This part closes a small quadcopter from above and completes its four lit guards. Datum: floor, midway between the rotors; x left, y aft, z up, in mm.

- Lower frame: joint at z 19.5; guard rings 61 outside, 53 bore, on (±40, ±30). Each ring has three sprung catches, inside radius 29.3, undersides at z 17.25, at −121°, −23° and 42° on the front left ring, the others mirrored.
- Screws of 1.4 from below: (±8.2, −25.6) and (0, 39.6), seats at z 21.2; (±15.2, 0) and (±48, 0), seats at z 17.
- Camera pod: 3.0 trunnions on y −37.7, z 24, to x ±10.45. It is laid in the frame first, and tilts from straight up to straight down. Two tongues of the frame carry the trunnions from below: x ±9.55 to ±10.73, 3.36 wide, up to z 23. The pod is 17.4 wide, and a 1.2 O-ring on its left trunnion, squeezed against the cheek, holds the tilt.
- Power key: 4 across at y 0.8; its arm's 1.66 eye is at y 12.3.
- Icon panel: 15.6 × 18.4 × 0.3, centred at y −16.6.
- Propellers: 50 across, on the rings' axes, mid-blade at z 21.
- Blue lamps in the guards must show through.
- 100,000 a year, assembled by hand.

Roof, nose cheeks, webs and ring tops are one white ABS injection moulding with 1.25 mm walls, but for the solid cheeks. That leaves one piece to fit by hand, and the lamps below should shine through the ring tops.

The frame's catches do the bending, so the twelve hooks are short and stiff: 3.8 mm wide and 1 mm thick, with 0.45 mm barbs. Four slides in the mould form the barbs. Seven bosses take the screws.

The cheeks stand 19 mm apart at the joint and 19.1 mm at the trunnions, which leaves 0.85 mm a side beside the pod and squeezes its O-ring by over a quarter. They are solid, and so are the ends of the rings that run into them. Beside the bearings this makes about 5 mm across at the joint, four times the other walls, so sinks are likely there. Slots up their inner faces end in half-round bearings 3.2 mm across. The slots are open below, so the shell drops over a pod that already lies in the frame.

The rings' inner top edges are rounded to 2.4 mm, which gives the propellers a smooth inlet. The icon panel lies in a shallow recess with a thickened pad beneath. The key has a tapered bore of about 4.4 mm and a peg under the roof for its arm.

The part in CadQuery (millimetres):

```python
"""Upper shell."""

import math
import cadquery as cq

ROOF_WALL, FRAME_WALL = 1.25, 1.35  # walls of this shell and of the lower frame
DRAFT = 1.0
MOTOR_X, MOTOR_Y = 40, 30
RING_OUT, RING_IN = 30.5, 26.5
RING_TOP, SPLIT, RING_BOTTOM = 21.5, 19.5, 16
MOUTH_R, RIM_R, WAIST_R = 2.4, 0.9, 3
BRIDGE_X, DIMPLE_D, DIMPLE_DEEP, TAIL_DIMPLE = 49, 1.4, 0.3, (17.8, 48.6)
WEB_RISE = [(-63, 0), (-48, 0.5), (-36, 4), (-22, 10), (0, 13), (22, 10), (36, 4), (48, 0.5), (63, 0)]  # y, height of the blend up the fuselage
WEB_BLEND = [(8.5, 1), (12, 0.45), (12, 0), (13, 0), (22, 0), (45, 0), (73, 0)]  # the blend's curve: x, share of that height
HOOK_ANGLES = (-121, -23, 42)
HOOK_W, HOOK_T, HOOK_TIP_T, HOOK_R, BARB = 3.8, 1.0, 0.85, 29.2, 0.45
KEEPER_LEAD = 0.2
LATCH_WINDOW_TOP = 17.25
HOOK_LEDGE = LATCH_WINDOW_TOP - 0.08
HULL = [(-46, 10.9, 10.3, 33.4, 0.8), (-38, 12.1, 10.4, 33.9, 0.8), (-29, 12.7, 10.4, 34.2, 0.9), (-17, 13, 10, 34.4, 0.9), (-4, 13, 9.8, 34.4, 0.9),
        (10, 13, 9.7, 33.8, 0.9), (23, 12.9, 9.5, 32.5, 0.9), (35, 12.6, 9.1, 30.6, 0.9), (45, 11.9, 8.6, 28, 0.9)]
SHOULDER_R, EDGE_R = 0.7, 0.5
TAIL_Y, TAIL_R, TAIL_DRAFT = 44, 26, 8
CHEEK = [(-27, 35.6), (-34, 33.6), (-40, 30.2), (-43.6, 25), (-44.8, SPLIT)]  # the cheeks' front edge, y and z
CHEEK_TIP_Y = -45.2
HUMP_R, HUMP_Z, HUMP_X, HUMP_LEAN = 2.6, 22.8, 12.5, 8  # on each cheek, over the pod's bearing
NOSE_HALF, BROW_Y, BROW_Z, BROW_T = 9.5, -29.5, 31, 1.3
PANEL_Y, PANEL_W, PANEL_L, PANEL_CORNER = -16.6, 15.6, 18.4, 1.5
PANEL_T, PANEL_FLOOR, PANEL_BOW, PANEL_RIM = 0.3, 34.75, 56, 0.55
KEY_Y, KEY_D, KEY_TOP, KEY_PLAY = 0.8, 3.9, 35.3, 0.4
SYMBOL_D = 4.9
SYMBOL_DEEP = 0.2
SYMBOL_GAP = 2.2
KEY_ARM_Z = 31.8
KEY_ARM_T = 1
KEY_PEG_Y, KEY_PEG_D, KEY_EYE_D = 12.3, 1.6, 3.8
POD_Y = -37.7
POD_Z = 24
TRUNNION_D = 3
TRUNNION_PLAY = 0.2
SLOT_END = 10.75
PILOT_D = 1.15
PILOT_DRAFT = 0.7
BOSS_D = 3.2
SHELL_SCREWS, SHELL_HEAD_Z, SHELL_JOINT_Z = [(8.2, -25.6), (-8.2, -25.6), (0, 39.6)], 20, 21.2
BELLY_SCREWS = [(15.2, 0), (13.9, 41.5)]
FLOOR = RING_BOTTOM + FRAME_WALL  # of the ring channels and the webs
BRIDGE_SCREW_X = 48  # its boss stands clear of the wall at the waist
WEB_BOSSES, WEB_BOSS_Z = (BELLY_SCREWS[0][0], BRIDGE_SCREW_X), FLOOR - 0.35  # they stand in recesses in the web's floor
CEILING = 33.1


def polar(r, angle):
    return r * math.cos(math.radians(angle)), r * math.sin(math.radians(angle))


def across(y):
    """A sketch plane across the fuselage at y, with x and z as its axes."""
    return cq.Workplane("XZ", origin=(0, y, 0))


def both(shape):
    return shape.mirror("YZ", union=True)


def four(shape):
    """What belongs to the front left ring, and its mirror images for the other three."""
    return both(shape.mirror("XZ", union=True))


def pin(x, y, z0, z1, d, taper=DRAFT):
    """A boss, peg or cored hole of diameter d at z0 that narrows toward z1."""
    height = abs(z1 - z0)
    foot, direction = cq.Vector(x, y, z0), cq.Vector(0, 0, math.copysign(1, z1 - z0))
    if not taper:
        return cq.Workplane(obj=cq.Solid.makeCylinder(d / 2, height, foot, direction))
    return cq.Workplane(obj=cq.Solid.makeCone(d / 2, d / 2 - height * math.tan(math.radians(taper)), height, foot, direction))


def block(x0, x1, y0, y1, z0, z1, taper=0):
    """A rib, pad or pocket of these sizes at z0 that narrows toward z1."""
    if not taper:
        return cq.Workplane(origin=(x0, y0, min(z0, z1))).box(x1 - x0, y1 - y0, abs(z1 - z0), centered=False)
    inset = abs(z1 - z0) * math.tan(math.radians(taper))
    rims = [cq.Wire.makePolygon([cq.Vector(x0 + k, y0 + k, z), cq.Vector(x1 - k, y0 + k, z), cq.Vector(x1 - k, y1 - k, z), cq.Vector(x0 + k, y1 - k, z)], close=True)
            for z, k in ((z0, 0), (z1, inset))]
    return cq.Workplane(obj=cq.Solid.makeLoft(rims, True))


def hull(wall=0.0):
    """The fuselage from below the split to the roof; with a wall, the room inside it."""
    low = RING_BOTTOM - 2 - wall
    sections = []
    for y, half, roof, edge, crown in HULL:
        foot = half + (half - roof) * (SPLIT - low) / (edge - SPLIT)
        section = (
            across(y)
            .moveTo(wall - roof, edge - wall)
            .lineTo(wall - foot, low)
            .lineTo(foot - wall, low)
            .lineTo(roof - wall, edge - wall)
            .threePointArc((0, edge + crown - wall), (wall - roof, edge - wall))
            .close()
        )
        sections.append(section.val().fillet2D(SHOULDER_R, section.vertices(">Z").vals()))
    lean = math.tan(math.radians(TAIL_DRAFT))
    round_end = pin(0, TAIL_Y - TAIL_R, SPLIT - 10, 40, 2 * (TAIL_R - wall + 10 * lean), TAIL_DRAFT)
    return cq.Workplane(obj=cq.Solid.makeLoft(sections)).cut(block(-15, 15, TAIL_Y - 12, TAIL_Y + 6, 10, 38).cut(round_end))


def fuselage():
    """The hull with the cheeks' curve at its nose."""
    front = (
        cq.Workplane("YZ")
        .spline(CHEEK)
        .lineTo(CHEEK_TIP_Y, 10)
        .lineTo(-50, 10)
        .lineTo(-50, 40)
        .lineTo(CHEEK[0][0], 40)
        .close()
        .extrude(15, both=True)
    )
    return (
        hull()
        .cut(front)
        .faces("%CONE or %EXTRUSION")
        .edges()
        .filter(lambda edge: edge.BoundingBox().zmax > SPLIT + 1)
        .fillet(EDGE_R)
    )


def wing_plan(inset=0.0):
    """Two rings and the web between them, on the left side, without the bores."""
    r, reach = RING_OUT - inset, RING_OUT + WAIST_R
    web_y = MOTOR_Y - 4
    root_x = MOTOR_X - math.sqrt(r ** 2 - (MOTOR_Y - web_y) ** 2)
    waist_x = MOTOR_X + math.sqrt(reach ** 2 - MOTOR_Y ** 2)
    touch_x, touch_y = MOTOR_X + (waist_x - MOTOR_X) * r / reach, MOTOR_Y - MOTOR_Y * r / reach  # where ring and waist meet
    return (
        cq.Workplane()
        .moveTo(NOSE_HALF - 0.1, -web_y)
        .lineTo(root_x, -web_y)
        .threePointArc((MOTOR_X, -MOTOR_Y - r), (touch_x, -touch_y))
        .threePointArc((waist_x - WAIST_R - inset, 0), (touch_x, touch_y))
        .threePointArc((MOTOR_X, MOTOR_Y + r), (root_x, web_y))
        .lineTo(NOSE_HALF - 0.1, web_y)
        .close()
        .extrude(40)
    )


def crest(part):
    """The top face of a wing, with the mouths of both bores in it."""
    faces = [f for f in part.faces("%BSPLINE").vals() if len(f.innerWires()) == 2]
    return max(faces, key=lambda f: f.Center().z)


def wing(wall=0.0):
    """The top of the left rings and their web, which climbs up the fuselage; with a wall, the room under it."""
    low, top = RING_BOTTOM - wall, RING_TOP - wall
    sections = []
    for y, rise in WEB_RISE:
        blend = [(x - 0.6 * wall, top + share * rise) for x, share in WEB_BLEND]
        sections.append(across(y).bezier(blend).lineTo(blend[-1][0], low).lineTo(blend[0][0], low).close().val())
    part = cq.Workplane(obj=cq.Solid.makeLoft(sections))
    for y in (MOTOR_Y, -MOTOR_Y):
        part = part.cut(pin(MOTOR_X, y, 0, 40, 2 * (RING_IN + wall), 0))
    mouths = [e for w in crest(part).innerWires() for e in w.Edges()]
    part = part.newObject(mouths).fillet(MOUTH_R - wall)
    part = part.intersect(wing_plan(wall))
    if not wall:
        rim = [e for e in crest(part).outerWire().Edges() if e.BoundingBox().xmax > MOTOR_X]
        part = part.newObject(rim).fillet(RIM_R)
    return part


def ring_roots():
    """Where the rings run into the fuselage, and their channels end."""
    return block(-16, 16, -50, -24, 10, 30).mirror("XZ", union=True)


def upper_room():
    """The hollow of the upper shell: fuselage, webs and ring grooves."""
    room = hull(ROOF_WALL).intersect(block(-20, 20, BROW_Y + BROW_T - 0.5, 60, 10, 40, 2))
    return both(wing(ROOF_WALL)).cut(ring_roots()).union(room)


def trunnion_slots():
    """The slots up the inside of the cheeks, which end in the upper halves of the pod's bearings."""
    r = (TRUNNION_D + TRUNNION_PLAY) / 2
    slot = (
        cq.Workplane("YZ", origin=(NOSE_HALF - 0.2, 0, 0))
        .moveTo(POD_Y - r, POD_Z)
        .lineTo(POD_Y - r - 0.2, SPLIT - 1)
        .lineTo(POD_Y + r + 0.2, SPLIT - 1)
        .lineTo(POD_Y + r, POD_Z)
        .threePointArc((POD_Y, POD_Z + r), (POD_Y - r, POD_Z))
        .close()
        .extrude(SLOT_END - NOSE_HALF + 0.4)
    )
    return both(slot.intersect(block(NOSE_HALF - 1, SLOT_END + 0.03, POD_Y - 5, POD_Y + 5, SPLIT - 1, POD_Z + 2, DRAFT)))


def brow_window():
    return (
        across(BROW_Y - 2)
        .polyline([(NOSE_HALF - 0.1, SPLIT - 1), (NOSE_HALF - 0.35, BROW_Z - 1.8), (NOSE_HALF - 1.7, BROW_Z),
                   (1.7 - NOSE_HALF, BROW_Z), (0.35 - NOSE_HALF, BROW_Z - 1.8), (0.1 - NOSE_HALF, SPLIT - 1)])
        .close()
        .extrude(-(BROW_T + 2.6))
    )


def roof_bow(top):
    """The cylinder that the icon panel lies on, or one about the same axis."""
    return cq.Workplane("XZ", origin=(0, PANEL_Y + 15, PANEL_FLOOR - PANEL_BOW)).circle(PANEL_BOW + top - PANEL_FLOOR).extrude(30)


def panel_recess(grow, floor):
    """A pocket around the icon panel, down to a bowed floor."""
    return (
        cq.Workplane(origin=(0, PANEL_Y, CEILING))
        .rect(PANEL_W + 2 * grow, PANEL_L + 2 * grow)
        .extrude(37 - CEILING)
        .edges("|Z")
        .fillet(PANEL_CORNER + grow)
        .cut(roof_bow(floor))
    )


def hook():
    """A snap hook under the ring top, on the x axis of its ring."""
    back, ledge, tip = HOOK_R - HOOK_T, HOOK_LEDGE, RING_BOTTOM + 0.15
    return (
        cq.Workplane("XZ")
        .polyline([(HOOK_R - HOOK_TIP_T, tip), (HOOK_R, tip), (HOOK_R + BARB, ledge - 0.2), (HOOK_R + BARB, ledge), (HOOK_R, ledge), (HOOK_R, SPLIT - KEEPER_LEAD), (HOOK_R + KEEPER_LEAD, SPLIT),
                   (RING_OUT - 0.7, SPLIT), (RING_OUT - 0.7, RING_TOP - 0.7), (back - 0.06, RING_TOP - 0.7)])
        .close()
        .extrude(HOOK_W / 2, both=True)
    )


def cheek_hump():
    """The round hump on the left cheek, outside the pod's bearing."""
    out, up = polar(1, HUMP_LEAN)
    face = cq.Plane(origin=(HUMP_X, POD_Y, HUMP_Z), xDir=(0, 1, 0), normal=(out, 0, up))
    crown_x, crown_y = polar(HUMP_R, HUMP_LEAN)
    side_x, side_y = polar(HUMP_Z - SPLIT - 0.3, HUMP_LEAN - 90)
    foot_x, foot_y = crown_x + side_x, crown_y + side_y
    return (
        cq.Workplane(face)
        .moveTo(crown_x, crown_y)
        .threePointArc((0, HUMP_R), (-crown_x, crown_y))
        .lineTo(-foot_x, foot_y)
        .lineTo(foot_x, foot_y)
        .close()
        .extrude(-1.5)
        .faces(">X")
        .edges("not <Z")
        .fillet(0.6)
    )


def key_bore():
    return pin(0, KEY_Y, KEY_ARM_Z, KEY_TOP + 0.5, KEY_D + KEY_PLAY + 0.15)


def key_symbol():
    """The ring around the power key, open toward the tail."""
    r, gap = SYMBOL_D / 2, SYMBOL_GAP / 2
    end = math.sqrt(r ** 2 - gap ** 2)
    return (
        cq.Workplane(origin=(0, KEY_Y, KEY_TOP - 2 * SYMBOL_DEEP))
        .moveTo(-gap, 0)
        .lineTo(-gap, end)
        .threePointArc((0, -r), (gap, end))
        .lineTo(gap, 0)
        .close()
        .extrude(1)
    )


def make_upper_shell():
    left_wing = wing()
    part = fuselage().union(both(left_wing))
    part = part.cut(block(-80, 80, -70, 70, 0, SPLIT))
    part = part.cut(upper_room())

    # the nose: the opening between the cheeks, the window under the brow, and the pod's bearings
    opening = (
        cq.Workplane(origin=(0, BROW_Y - 12, SPLIT - 1))
        .placeSketch(cq.Sketch().rect(2 * NOSE_HALF, 24).vertices().fillet(1))
        .extrude(38 - (SPLIT - 1), taper=-0.5)
    )
    part = part.cut(opening).cut(brow_window())
    part = part.union(both(cheek_hump())).cut(trunnion_slots())

    # under the roof: the pad under the icon panel, the peg for the power key and the screw bosses
    inner = [block(-PANEL_W / 2 - 0.9, PANEL_W / 2 + 0.9, PANEL_Y - PANEL_L / 2 - 1, PANEL_Y + PANEL_L / 2 + 1, 36, CEILING, DRAFT),
             pin(0, KEY_PEG_Y, 36, KEY_ARM_Z + KEY_ARM_T, KEY_EYE_D - 0.4).union(pin(0, KEY_PEG_Y, KEY_ARM_Z + KEY_ARM_T, KEY_ARM_Z - 0.5, KEY_PEG_D, 3))]
    inner += [pin(x, y, 36, SHELL_JOINT_Z, BOSS_D + 0.5) for x, y in SHELL_SCREWS]
    inner += [both(block(SHELL_SCREWS[0][0], 13, SHELL_SCREWS[0][1] - 0.9, SHELL_SCREWS[0][1] + 0.9, 36, SHELL_JOINT_Z + 0.3, DRAFT))]
    inner += [block(-0.8, 0.8, SHELL_SCREWS[2][1], TAIL_Y, 36, SHELL_JOINT_Z + 0.3, DRAFT)]
    in_roof = hull(ROOF_WALL / 2)
    for feature in inner:
        part = part.union(feature.intersect(in_roof))
    for x, y in SHELL_SCREWS:
        part = part.cut(pin(x, y, SHELL_JOINT_Z, SHELL_HEAD_Z + 5.8, PILOT_D, PILOT_DRAFT))
    in_wall = left_wing.translate((-0.3 * ROOF_WALL, 0, -0.5 * ROOF_WALL))
    for x, deep in zip(WEB_BOSSES, (RING_TOP - 0.6, RING_TOP - 0.95)):
        part = part.union(both(pin(x, 0, RING_TOP + 7, WEB_BOSS_Z, BOSS_D + 0.4).intersect(in_wall)))
        part = part.cut(both(pin(x, 0, WEB_BOSS_Z, deep, PILOT_D, PILOT_DRAFT)))
    for angle in HOOK_ANGLES:
        part = part.union(four(hook().rotate((0, 0, 0), (0, 0, 1), angle).translate((MOTOR_X, -MOTOR_Y, 0))))

    # on the roof: the panel's recess with its rim, the power key's bore with its ring, and the dimples on the bridges and the rear rings
    part = part.cut(panel_recess(0.1, PANEL_FLOOR))
    part = part.cut(panel_recess(PANEL_RIM, PANEL_FLOOR + PANEL_T))
    part = part.cut(key_bore()).cut(key_symbol())
    for x, y in ((BRIDGE_X, 0), TAIL_DIMPLE):
        part = part.cut(both(pin(x, y, RING_TOP + 0.3, RING_TOP - DIMPLE_DEEP, DIMPLE_D + 0.3, 25)))
    return part


result = make_upper_shell()
```
